For carrying a 24 kg press by one gloved hand, we need a grip along its side. Quantity: 400 a year.

Datum: the press's axis, at the height of the lower mounting; x outward, z up. Two mounting blocks, 12 mm thick, are screwed to the press. The lower one lies on a face at x 63.2, the upper one on a face at x 73.2, with their holes at z 0 and z 114. Each has a 10.2 mm hole along x for the handle's end and a 4 mm cross pin along y through the middle of its thickness.

The press's widest part beside the grip has a radius of 74 mm; leave at least 35 mm for the fingers. Nothing may stand out beyond x 135. It is used in rain and gets knocked about.

The blocks ask for round ends, so the whole grip is one 10 mm S235 rod with two bends. The bend radius is 20 mm, twice the rod, which bends cold without trouble.

The long side runs at x 117. Its inner face is at 112, so 38 mm remain beside the press, and its outer face at 122. The lower arm is 10 mm longer than the upper, as the faces are stepped. Both ends stop 0.5 mm short of the press, and each has a 4 mm cross hole at the middle of its block.

If the press is lifted along its axis and one arm takes the whole 240 N, it acts 42 mm from the lower block. That is 10 N·m on 98 mm³, about 103 MPa, well under the steel's 235. Chrome plating keeps off rust.

The part in build123d (millimetres):

```python
"""Side handle."""

from build123d import *

EDGE = 0.5
BARREL_D = 128
YOKE_D = 148
PIN_D = 4
ROD_D = 10
ROD_R = 20
ROD_X = 117
ROD_Z = (88.5, 202.5)
BLOCK_T = 12
BLOCK_W = 20
PAD_DEPTH = 0.8
PAD_X = (BARREL_D / 2 - PAD_DEPTH, YOKE_D / 2 - PAD_DEPTH)

(low, high), span = (x + EDGE for x in PAD_X), ROD_Z[1] - ROD_Z[0]
with BuildPart() as handle:
    with BuildLine(Plane.XZ):
        FilletPolyline((low, 0), (ROD_X, 0), (ROD_X, span), (high, span), radius=ROD_R)
    with BuildSketch(Plane.YZ.offset(low)):
        Circle(ROD_D / 2)
    sweep()
    with Locations((PAD_X[0] + BLOCK_T / 2, 0, 0), (PAD_X[1] + BLOCK_T / 2, 0, span)):
        Cylinder(PIN_D / 2, BLOCK_W, rotation=(90, 0, 0), mode=Mode.SUBTRACT)

result = handle.part
```
